Two bladed stator rows in a turbomolecular pump have to be held exactly 8.2 mm apart, sheet to sheet, with a rotor row turning between them, about 1 mm clear, at radius 49.5. The piece that does this is used twice a pump, 6,000 a year.

Count heights from the top of the lower sheet. Both sheets are 0.3 mm thick, split in halves, and have twelve 6 mm tabs a row between radius 50.1 and 51.8 that must be clamped and kept from sliding outward. Under the lower sheet is another ring, whose top is a land 104 mm across and 1.5 mm high, with a wider step below it. Over the upper sheet comes a ring with a skirt of 104.1 mm bore that reaches 1.2 mm below the sheet. The housing's bore is 107 mm. The stack is pressed together with 700 N and stands in vacuum.

Blade clearances are about 1 mm and several rings add up, so the height counts most: 8.2 mm, with faces parallel to 0.02 mm. Turning from 6061-T6 tube gives that, and the bare metal suits vacuum.

The ring nests at both ends. A skirt 1.5 mm long goes down round the lower sheet's tabs and 1.2 mm over the land beneath. It holds the halves in and centres ring on ring with 0.05 mm of play. It stops 0.3 mm short of the step, so the clamping force stays on the tabs. At the top the ring is stepped to 104 mm over 1.5 mm for the next skirt.

The bore is 100.2 mm, 0.6 mm outside the blade tips. The outside is 106.9 mm and slides freely in the housing. With twelve 6 mm tabs to a row, 700 N would press on them with about 6 MPa.

The part in OpenSCAD (millimetres):

```openscad
// High spacer.

$fn = 360;

BORE_R = 53.5;
THROAT_R = 50.1;
HIGH_SPACER = 8.2;
SPACER_EDGE = 0.3;
STACK_R = BORE_R - 0.05;
// each spacer's skirt goes round a stator and over the land under it
NEST_R = 52;
NEST_H = 1.5;
SKIRT_R = 52.05;

module spacer(height, skirt = NEST_H, r = STACK_R) {
    step = height - NEST_H;
    rotate_extrude()
        polygon([
            // the outside from the top down
            [NEST_R, height],
            [NEST_R, step],
            [r - SPACER_EDGE, step],
            [r, step - SPACER_EDGE],
            [r, -skirt],
            // the inside from the skirt up
            [SKIRT_R + SPACER_EDGE, -skirt],
            [SKIRT_R, SPACER_EDGE - skirt],
            [SKIRT_R, 0],
            [THROAT_R, 0],
            [THROAT_R, height]
        ]);
}

spacer(HIGH_SPACER);
```
